We need 100,000 a year of a cover that closes a floor robot's side-brush gearbox and carries its motor. Sizes are in mm from the spindle's axis toward the motor, and from the case's rim.

The case is a glass-filled nylon tub whose outline wraps two circles of 13.8 radius, at 0 and 41. Its mouth has a rebate 0.8 wide and 1.2 deep. Screws of 2.2 pass at (20, ±17) and (58, 0) into the robot's chassis. The spindle ends in a 3.8 pivot. Fixed 2 mm pins at 14 and 27.5 end 1.1 above the rim. The gears on them end 3.6 and 0.4 below it, and the second has a gate mark just outside its 4.4 hub. The motor, at 41, has a 24.4 can, a 6 mm register and two M2 threads 17 apart across the box. It weighs 28 g and stalls at 5 mN m.

The cover holds the upper ends of every shaft, so it has to keep the same centres as the case. PA6-GF30, the case's own kind of material, shrinks and swells with it. A moulded plate 1.8 mm thick is enough for a 28 g motor.

A lip, 1 mm deep, enters the case's rebate; it aligns the halves and keeps grit out. Small bosses of 4.4 mm reach down to within 0.15 mm of the two gears. Round the second boss the plate is 0.3 mm thinner, so that the gear's gate mark doesn't rub.

The pins end in blind seats, with 0.65 mm of plate above them, so they are shut in without glue. A 4 mm hole guides the spindle's pivot, and a 6.1 mm hole centres the motor. Three ears lie on those of the case, so the same three screws close the box and fix it to the robot.

CAD program (CadQuery, mm):

```python
"""Brush gearcase cover. z = 0 is the underside of the case, whose rim lies at z = 11.6; x runs from the spindle toward the motor."""

import math
import cadquery as cq

DRAFT = 0.6
WALL = 2
SMALL_PASS = 2.4
BRUSH_STAGES = ((0.5, 12, 42), (0.5, 12, 42), (0.5, 12, 44))  # 44.9 : 1
PIN_SEAT = 2.05
BRUSH_PIN = (0.7, 12)
BRUSH_GEAR = ((3.4, 6), (0.2, 3.4))
THRUST_D, END_PLAY = 4.4, 0.15  # each gear runs against a boss of the cover, so that its gate, further out on that face, rubs nowhere


def centres(stages):
    """Each shaft's distance from the output shaft, the motor's last."""
    steps = [m * (a + b) / 2 for m, a, b in reversed(stages)]
    return [sum(steps[:k]) for k in range(len(steps) + 1)]


BRUSH_CASE_DEPTH = 11.6
BRUSH_CASE_T = 1.8
BRUSH_SHAFTS, BRUSH_GEAR_Z = centres(BRUSH_STAGES), (2, 5.2)
BRUSH_CIRCLES = ((0, 13.8), (BRUSH_SHAFTS[-1], 13.8))
BRUSH_EARS = ((20, 17), (20, -17), (BRUSH_SHAFTS[-1] + 17, 0))


def slope(degrees):
    return math.tan(math.radians(degrees))


def wrap(circles, z, grow=0):
    """The outline of a gearcase: a taut band round two equal circles (x, r) that lie on the x axis."""
    (x0, r), (x1, _) = circles
    d = 2 * (r + grow)
    return cq.Workplane("XY", origin=((x0 + x1) / 2, 0, z)).slot2D(x1 - x0 + d, d)


def posts(points, d, z0, z1):
    return cq.Workplane("XY", origin=(0, 0, z0)).pushPoints(points).circle(d / 2).extrude(z1 - z0)


O = [(0, 0)]

depth, t = BRUSH_CASE_DEPTH, BRUSH_CASE_T

rim = wrap(BRUSH_CIRCLES, depth, -1.1).extrude(-1).cut(wrap(BRUSH_CIRCLES, depth, -WALL).extrude(-1))
cover = (
    wrap(BRUSH_CIRCLES, depth)
    .extrude(t)
    .union(posts(BRUSH_EARS, 8, depth, depth + t))
    .union(rim)
    .cut(posts([(BRUSH_SHAFTS[2], 0)], 2 * THRUST_D + 1, depth, depth + 0.3))  # room for the upper gear's gate
)

for x, z in zip(BRUSH_SHAFTS[1:3], BRUSH_GEAR_Z):  # bosses keep the gears down
    z0 = z + BRUSH_GEAR[0][1] + END_PLAY
    h = depth + 0.3 - z0
    boss = cq.Solid.makeCone(THRUST_D / 2, THRUST_D / 2 + h * slope(DRAFT), h, cq.Vector(x, 0, z0))
    cover = cover.union(cq.Workplane(obj=boss))

motor_x = BRUSH_SHAFTS[3]
cover = (
    cover.cut(posts(O, 4, depth, depth + t))
    .cut(posts([(x, 0) for x in BRUSH_SHAFTS[1:3]], PIN_SEAT, 8, sum(BRUSH_PIN) + 0.05))
    .cut(posts([(motor_x, 0)], 6 + 0.1, depth, depth + t))
    .cut(posts([(motor_x, 17 / 2), (motor_x, -17 / 2)], 2 + 0.25, depth, depth + t))
    .cut(posts(BRUSH_EARS, SMALL_PASS, depth, depth + t))
)

result = cover
```
